Each steering link of a welding positioner is a rectangular tube with a bearing eye at either end, and a pair of these joins tube and eye. From the eye's axis, the tube begins at 50 mm; it is 100 mm high and 80 mm wide, with 12 mm corner radii. The eye has a collar 90 mm in diameter and 80 mm wide, with an 80 mm spigot standing out 11 mm on each side. Everything must swing in a fork with 110 mm between its plates. A link pulls with up to 66 kN, half of it through each piece. With eight in every machine, the shop makes 320 a year.

Tube and eye collar are both 80 mm wide, so a flat plate can lie on both at once with no joggle. Two plates of 8 mm make the link 96 mm wide, which leaves 7 mm on each side in the fork.

The plate is laser-cut S355. Round the eye it has a radius of 70 mm and an 81 mm hole for the spigot. The steel left across the hole is (140 − 81) × 8 = 472 mm², so 33 kN gives 70 N/mm².

From there it tapers to 84 mm at its tip, 300 mm from the axis. That puts 250 mm of it on the tube, for long welds that take the pull in gradually. The tip is narrower than the tube, so it can be welded to the tube's side, and its corners have 15 mm radii, so the weld can run round them without a stop.

The model, in build123d:

```python
"""Link cheek."""

import math
from build123d import *

BOSS_D = 80
BOSS_HOLE = BOSS_D + 1
WEB = 8
CHEEK_R, CHEEK_L, CHEEK_TIP = 70, 300, 42


def polar(radius, angle, centre=(0, 0)):
    return centre[0] + radius * math.cos(math.radians(angle)), centre[1] + radius * math.sin(math.radians(angle))


def heading(a, b):
    return math.degrees(math.atan2(b[1] - a[1], b[0] - a[0]))


def tangent(a, b):
    """The outer tangent from circle a to circle b, each (x, y, r): its two ends, and the angle of its outward normal."""
    normal = heading(a, b) - math.degrees(math.acos((a[2] - b[2]) / math.dist(a[:2], b[:2])))
    return polar(a[2], normal, a), polar(b[2], normal, b), normal


def belt(*rounds):
    """The outline of a belt drawn taut round circles (x, y, r), listed anticlockwise; r = 0 is a corner."""
    following = rounds[1:] + rounds[:1]
    runs = [tangent(a, b) for a, b in zip(rounds, following)]
    with BuildSketch() as outline:
        with BuildLine():
            for (start, end, normal), (_, _, onward), (x, y, r) in zip(runs, runs[1:] + runs[:1], following):
                Line(start, end)
                if r:
                    CenterArc((x, y), r, normal, (onward - normal) % 360)
        make_face()
    return outline.sketch


def holes(d, *points):
    """Through holes along z, in the piece that is being built."""
    with Locations(*points):
        Cylinder(d / 2, 1000, mode=Mode.SUBTRACT)


with BuildPart() as cheek:
    extrude(belt((0, 0, CHEEK_R), (CHEEK_L - 15, 15 - CHEEK_TIP, 15), (CHEEK_L - 15, CHEEK_TIP - 15, 15)), amount=WEB)
    holes(BOSS_HOLE, (0, 0))

result = cheek.part
```
